Dirty water rises through a collar in a pool robot's hull floor into a removable filter basket, and this seal keeps it from slipping past under the basket. Centred on the collar, which measures 41.2 x 157.2 mm there, a flat ledge extends to 49.6 x 165.6 mm. The basket is only lightly held down, and its flat underside comes to rest 2 mm above the ledge, round an opening of 42 x 158 mm. The pump works against 0.08 bar. Owners lift the basket out after every cleaning, and the seal must stay behind on the ledge. With one per robot, 20,000 are used a year.

The basket is only lightly held down, so the seal must yield easily and take up moulding errors. Sponge 3 mm thick, squeezed by a third to the 2 mm gap, does both.

The ring is 3.2 mm wide, with an opening of 42.4 x 158.4 mm. It clears the collar by 0.6 mm and stays 0.4 mm inside the ledge's edge, so it can be placed by hand. Its inner edge also lies 0.2 mm outside the basket's opening, and the whole width is pressed.

Self-adhesive strip holds it to the ledge when the basket leaves. A flat ring with rounded corners needs only a steel-rule die, which is far cheaper than a mould for a rubber profile.

The model, in OpenSCAD:

```openscad
// Inlet seal.

$fn = 96;

STRIP_T = 3;
STRIP_W = 3.2;
BASKET_WALL = 2;
RISER = [46, 162];

INLET_SEAL = [for (side = RISER) side - 2 * BASKET_WALL + 0.4];
INLET_SEAL_R = 4.5;

module rounded_rectangle(size, r) {
    offset(r = r)
        square([size[0] - 2 * r, size[1] - 2 * r], center = true);
}

// A flat seal round a rounded opening.
module sponge_ring(size, r) {
    linear_extrude(height = STRIP_T)
        difference() {
            rounded_rectangle([size[0] + 2 * STRIP_W, size[1] + 2 * STRIP_W], r + STRIP_W);
            rounded_rectangle(size, r);
        }
}

sponge_ring(INLET_SEAL, INLET_SEAL_R);
```
